- Carries the neck of a humanoid robot on its shoulders and holds two upright cheeks, between which the head nods.
- Datum: the point where the nod and turn axes cross; x sideways, y back, z up, in mm.
- Below: flat shoulder block at z −68, with four M4 threads at x ±21, y −22 and 11. A cable hole comes up at x 0, y −7; three USB leads and a servo lead, each 3 thick, run through it, and a moulded USB-C plug, up to 12.4 × 6.5, must pass beside the other three.
- Sides: the cheeks' inner faces are at x ±36, and their feet span y −35 to 19. Each has two holes for M4 screws at y −18 and 2, z −62.
- Above: the nodding block sweeps a radius of 33 about the x axis.
- Load: about 3 kg of head and neck, and 14 Nm of nodding torque at peak.
- Dry indoor use; 10 a year.

The base has to tie two cheeks to the shoulders squarely and let the cables through. I mill it from 6061 block: the load is small, and faces cut in one piece keep the cheeks parallel.

It is a plate 72 × 54 × 12 mm. The 12 mm comes from the cheek screws. They enter the ends at mid-height and leave 4 mm of metal above and below an M4 thread. The four screws into the shoulder block are sunk in counterbores, with 7.5 mm left under the heads, so nothing stands up under the moving block.

An 18 mm hole passes a plug in one half and leaves the other half to the leads. Along the front edge a rib, 6 mm thick and 18 mm high, stiffens the plate between the cheeks; it has a 64 × 8 mm window. Its top is at z −38, and its nearest edge is 47 mm from the nod axis, well outside the 33 mm sweep.

The model, in CadQuery:

```python
"""Neck base."""

import cadquery as cq

NECK_Y, NECK_Z = 23, 124                   # the datum, so far behind and above the robot's shoulder axis; BLOCK_TOP and NECK_BASE_SCREWS are measured from that axis
NECK_BASE_TOP = -56
BLOCK_TOP = 56
NECK_WAY = 18
NECK_BASE_SCREWS = [(21, 1), (21, 34), (-21, 34), (-21, 1)]
NECK_BASE_SEAT = BLOCK_TOP + 7.5 - NECK_Z  # under the screws' heads
NECK_CHEEK_X = (36, 47)
NECK_LOW = BLOCK_TOP - NECK_Z
NECK_CHEEK_SCREWS = [(-18, NECK_LOW + 6), (2, NECK_LOW + 6)]


def make_neck_base():
    width = 2 * NECK_CHEEK_X[0]
    base = (
        cq.Workplane("XY", origin=(0, -8, NECK_LOW))
        .rect(width, 54)
        .extrude(NECK_BASE_TOP - NECK_LOW)
        .edges("|Z")
        .fillet(2)
    )

    # the upright wall and its window
    wall = (
        cq.Workplane("XY", origin=(0, -30, NECK_BASE_TOP))
        .rect(width, 6)
        .extrude(-38 - NECK_BASE_TOP)
    )
    window = cq.Workplane("XY").box(64, 8, 8).edges("|Y").fillet(3.1).translate((0, -30, -49))
    base = base.union(wall).cut(window)

    # the way through, and the counterbored clearance holes of the M4 base screws
    base = (
        base.copyWorkplane(cq.Workplane("XY", origin=(0, -NECK_Y, NECK_BASE_TOP)))
        .pushPoints([(0, 16)])
        .hole(NECK_WAY)
        .copyWorkplane(cq.Workplane("XY", origin=(0, -NECK_Y, NECK_BASE_TOP)))
        .pushPoints(NECK_BASE_SCREWS)
        .cboreHole(4.5, 7.6, NECK_BASE_TOP - NECK_BASE_SEAT)
    )

    # the M4 threads for the cheeks, on both sides
    threads = (
        cq.Workplane("YZ", origin=(NECK_CHEEK_X[1] - 4.5, 0, 0))
        .pushPoints(NECK_CHEEK_SCREWS)
        .circle(4 / 2)
        .extrude(-18)
    )
    return base.cut(threads).cut(threads.mirror("YZ"))


result = make_neck_base()
```
